This shaft turns in a robot's upper arm and carries the forearm on one end. Datum: the link's middle plane, z toward the forearm.

Two bearings, bore 20 mm, have their outer faces at z = ±24.2. Between them sits an aluminium belt pulley, bore 20, centred on z = 0, which drives the shaft with up to 24 N m. Beyond the rear bearing come a 1 mm shim, a 5 mm stop arm that must not turn on the shaft, and an M20 x 1 nut, 6 mm thick.

The forearm's 5 mm side plate bears at z = 59, centred by a 20 mm bore, with four M5 screws on a 34 mm circle. A V-ring seal for a 48 mm shaft sits just outside the front bearing and turns with the shaft; its lip runs on the inside of the upper arm's cover, at z = 31. Two leads, 6 and 3.2 mm thick, pass along the axis in a thin liner. Forearm and load weigh 6.3 kg, centred at z = 96. Twenty a year.

Torque comes in at the pulley and leaves at the forearm's plate, so I make shaft and flange in one piece, turned from C45 bar. A 20 mm journal carries both bearings. A 26 mm collar stops the front one, and the 48 mm flange behind it is also the seat of the V-ring, which turns with it. At z = 59 a 4 mm spigot centres the plate, with four M5 threads 13 mm deep round it.

The leads need a 12 mm bore, which leaves a 4 mm wall. A normal 6 mm key, cut 3.5 mm deep, would leave 0.5 mm of it. I use a low key, 4 mm high and 2.5 mm deep, which leaves 1.5 mm. At 24 N m it presses the pulley with 2,400 N on 12 x 1.5 mm, or 133 MPa, which aluminium 6061-T6 bears.

Two flats, 16 mm apart, hold the stop arm, and the thread for the nut runs over them at the end. Bending at the front bearing is only about 7 MPa.

The part in build123d (millimetres):

```python
"""Elbow shaft. Turns with the forearm; its end is threaded M20 x 1 for a KM4 nut."""

import math
from build123d import *

SHOULDER_BEARING, ELBOW_BEARING = (30, 55, 13, 60.7, 1.1, 3.2), (20, 42, 12, 46.3, 1.1, 3.2)
LEAD = 0.5
SLIM_DEPTH = 33
FORE_REAR_HALF = 57
PLATE_IN = 13
PLATE_T = 8
PLATE_OUT, COLUMN_GAP = PLATE_IN + PLATE_T, 3
SHIM_T = 1
ELBOW_STOP = (32, 16, 5, 16)
BEARING_N = PLATE_OUT + SHOULDER_BEARING[5]
ELBOW_KEY = (6, 4, 18, 2.5)
ELBOW_BORE = 12
ELBOW_LAND = 48
ELBOW_PCD = 34
ELBOW_SPIGOT = 20
CHEEK_IN = 32
CHEEK_T = 5
FORE_N = SLIM_DEPTH + 2 * COLUMN_GAP + FORE_REAR_HALF
CHEEK_OUT = CHEEK_IN + CHEEK_T
THREADS = {3: (0.5, 5.5, 5.7, 1.65, 2.5, 3.4), 4: (0.7, 7, 7.6, 2.2, 3, 4.5), 5: (0.8, 8.5, 9.5, 2.75, 4, 5.5),
           6: (1, 10, 10.5, 3.3, 5, 6.6), 8: (1.25, 13, 14, 4.4, 6, 9)}
ELBOW_THREAD = 13
HIGH = (Align.CENTER, Align.CENTER, Align.MAX)


def polar(radius, angle):
    return radius * math.cos(math.radians(angle)), radius * math.sin(math.radians(angle))


def ring_of(pcd, count, start=0):
    return [polar(pcd / 2, start + 360 * k / count) for k in range(count)]


ELBOW_SCREWS = ring_of(ELBOW_PCD, 4, 45)
ELBOW_FACE = FORE_N - CHEEK_OUT
ELBOW_SHAFT = (-38, [(ELBOW_BEARING[0], BEARING_N), (26, BEARING_N + 1), (ELBOW_LAND, ELBOW_FACE), (ELBOW_SPIGOT - 0.02, ELBOW_FACE + 4)])
STOP_ARM_N = -BEARING_N - SHIM_T


def blind_threads(places, d, depth):
    """Tapped holes along -z of each place, drilled three pitches deeper."""
    pitch = THREADS[d][0]
    with Locations(*places):
        Cylinder(d / 2, depth, align=HIGH, mode=Mode.SUBTRACT)
        Cylinder(round(d - pitch, 1) / 2, depth + 3 * pitch, align=HIGH, mode=Mode.SUBTRACT)


def contour(start, steps, inside=False):
    """The (radius, z) line of a stepped shaft or bore, its edges broken by the lead-in; a step's third size is a smaller break for the edge at its end."""
    line, way = [], LEAD if inside else -LEAD
    for k, (d, end, *smaller) in enumerate(steps):
        edge = min([LEAD, *smaller])
        before, after = (steps[j][0] if 0 <= j < len(steps) else 1000 * inside for j in (k - 1, k + 1))
        line += [(d / 2 + way, start), (d / 2, start + LEAD)] if (before - d) * way > 0.5 else [(d / 2, start)]
        line += [(d / 2, end - edge), (d / 2 + math.copysign(edge, way), end)] if (after - d) * way > 0.5 and end - start > 3 * LEAD else [(d / 2, end)]
        start = end
    return line


def lathe_section(shape, bore=None):
    """Half the section of a turned piece; bore is a diameter or a list of steps."""
    start, steps = shape
    bore = [(bore, steps[-1][1])] if isinstance(bore, (int, float)) else bore
    inner = contour(start, bore, inside=True) if bore else [(0, start), (0, steps[-1][1])]
    with BuildSketch(Plane.XZ) as section:
        Polygon(*contour(start, steps), *inner[::-1], align=None)
    return section.sketch


def two_flats(across, z0, z1):
    with Locations((0, 0, (z0 + z1) / 2)), GridLocations(across + 20, 0, 2, 1):
        Box(20, 40, z1 - z0, mode=Mode.SUBTRACT)


def keyway_outline(d, key, z):
    with BuildSketch(Plane.YZ.offset(d / 2 - key[3])) as slot:
        with Locations((0, z)):
            SlotOverall(key[2], key[0], rotation=90)
    return slot.sketch


with BuildPart() as shaft:
    revolve(lathe_section(ELBOW_SHAFT, ELBOW_BORE), Axis.Z)
    extrude(keyway_outline(ELBOW_BEARING[0], ELBOW_KEY, 0), amount=10, mode=Mode.SUBTRACT)
    two_flats(ELBOW_STOP[3], ELBOW_SHAFT[0] - 1, STOP_ARM_N + LEAD)
    blind_threads([(x, y, ELBOW_FACE) for x, y in ELBOW_SCREWS], 5, ELBOW_THREAD)

result = shaft.part
```
